A bag gripper has two aluminium rails, 40 mm wide and 264 mm apart between centres, with an M8 T-slot along the middle of their undersides. Three identical cross members tie them together from below: 600 a year.

Measured from the middle of the span, each member carries two upright guide bushes at 73 mm to either side. Their seats are 20 mm across and pressed in. Each also takes a pair of M6 screws at 22 mm to either side. At the two ends of the gripper these hold an air cylinder's bracket, which pushes up with 935 N and pulls down with 840 N, 54 mm off the member's centre line. On the middle member they hold a small sensor.

The middle member sits between two side plates with 304 mm between them. The guide rods jam if the member bends much, so keep it under 1 mm.

The cylinder decides. Each screw passes on 467 N, 110 mm from the rail, which is 51 N m. In flat bar 45 × 10 mm, less the M6 hole, that gives 51,400 / 650 = 79 MPa in bending. The force also stands 54 mm off the centre line and twists the bar with 50 N m, half of it toward each rail. That tells most at the bush seats, 59 mm from the rail, where two strips 12.5 mm wide are left. There 27,600 / 417 = 66 MPa in bending and 46 MPa in shear make 103 MPa together, and S355 yields at 355. The twist moves the bar's edges by less than 0.1 mm. With the whole force at mid-span a steel bar bends 0.46 mm. Aluminium of the same size would bend about three times as much and miss the limit, so it is S355, zinc-plated.

Flat bar of that section only has to be sawn to length and drilled on the mill. 302 mm leaves 1 mm at each end between the side plates.

The bush seats are reamed to 20 mm. All holes lie on the centre line, so the piece fits either way round. The rails' holes are 9 mm, which lets the bar shift a little until the guide rods run freely, before its screws are tightened. The M6 threads go right through 10 mm. They serve bracket or sensor, so one piece does for all three places. All outer edges are broken by 0.5 mm, with the four upright ones at the ends, which the saw would leave sharp.

The part in build123d (millimetres):

```python
"""Cross plate."""

import math
from typing import NamedTuple
from build123d import *

EDGE_BREAK = 0.5  # on all outer edges, the upright ones at the sawn ends too
DOWN = (0, 0, -1)
ON_Z = (Align.CENTER, Align.CENTER, Align.MIN)
PITCH = {4: 0.7, 6: 1, 8: 1.25, 10: 1.5, 12: 1.75, 14: 1.5, 16: 2, 20: 2.5}  # M14 is a fine thread
CLEAR = {4: 4.5, 6: 6.6, 8: 9, 10: 11, 12: 13.5, 16: 17.5, 20: 22}
TAP_DRILL = {4: 3.3, 6: 5, 8: 6.8, 10: 8.5, 12: 10.2, 14: 12.5, 16: 14, 20: 17.5}


def at_z(points, z):
    return [(x, y, z) for x, y in points]


def outline(corners):
    """A face through corners (x, y) or (x, y, radius)."""
    if sum(a[0] * b[1] - a[1] * b[0] for a, b in zip(corners, [*corners[1:], corners[0]])) < 0:
        corners = corners[::-1]
    points, ends, arcs = [Vector(c[0], c[1]) for c in corners], [], []
    for k, corner in enumerate(corners):
        p, radius = points[k], corner[2] if len(corner) > 2 else 0
        a, b = (points[k - 1] - p).normalized(), (points[(k + 1) % len(points)] - p).normalized()
        half = math.acos(a.dot(b)) / 2
        reach = radius / math.tan(half)
        ends.append((p + a * reach, p + b * reach))
        crown = p + (a + b).normalized() * (radius / math.sin(half) - radius)
        arcs.append([Edge.make_three_point_arc(ends[k][0], crown, ends[k][1])] if radius else [])
    return Face(Wire([e for k in range(len(points)) for e in (Edge.make_line(ends[k - 1][1], ends[k][0]), *arcs[k])]))


def turned(profile, centre=(0, 0), plane=Plane.XY):
    """A closed profile of (radius, z) or (radius, z, fillet), revolved about z."""
    return plane.location * Pos(*centre) * Solid.revolve(Plane.XZ.location * outline(profile), 360, Axis.Z)


class Holes(NamedTuple):
    """Holes from the mouths `at` along `way`. kind: plain, ream, tap (blind; depth is the thread's) or tap through."""
    at: list
    way: tuple
    d: float
    depth: float
    kind: str = "plain"
    counterbore: tuple = ()
    countersink: float = 0

    @property
    def drilled(self):
        return self.depth + 3 * PITCH[self.d] if self.kind == "tap" else self.depth

    def cutters(self):
        r, steps = self.d / 2, []
        if self.counterbore:
            steps = [(self.counterbore[0] / 2, 0), (self.counterbore[0] / 2, self.counterbore[1]), (r, self.counterbore[1])]
        elif self.countersink:
            steps = [(self.countersink / 2, 0), (r, self.countersink / 2 - r)]
        foot = [(TAP_DRILL[self.d] / 2, self.depth), (TAP_DRILL[self.d] / 2, self.drilled)] if self.kind == "tap" else []
        tool = turned([(0, 0), *(steps or [(r, 0)]), (r, self.depth), *foot, (0, self.drilled)])
        return [Plane(p, z_dir=self.way).location * tool for p in self.at]

    def seats(self, grip=0):
        """Where screws stand that go into these holes through a grip."""
        return [Plane(Vector(p) - Vector(self.way) * grip, z_dir=-Vector(self.way)).location for p in self.at]


def cuts(*features):
    return [tool for feature in features for tool in feature.cutters()]


BUSH_SEAT_D = 20
CROSS_T = 10
RAIL_X = 132
RAIL_W = 40
BEAM_L = 2 * RAIL_X + RAIL_W
CROSS_W = 45
CROSS_L = BEAM_L - 2
GUIDE_X = 73
YOKE_PITCH = 44
CROSS_HOLES = [Holes(at_z([(s * RAIL_X, 0) for s in (-1, 1)], CROSS_T), DOWN, CLEAR[8], CROSS_T),
               Holes(at_z([(s * GUIDE_X, 0) for s in (-1, 1)], CROSS_T), DOWN, BUSH_SEAT_D, CROSS_T, "ream"),
               Holes(at_z([(s * YOKE_PITCH / 2, 0) for s in (-1, 1)], CROSS_T), DOWN, 6, CROSS_T, "tap through")]

with BuildPart() as part:
    Box(CROSS_L, CROSS_W, CROSS_T, align=ON_Z)
    chamfer(part.edges(), EDGE_BREAK)
    add(cuts(*CROSS_HOLES), mode=Mode.SUBTRACT)

result = part.part
```
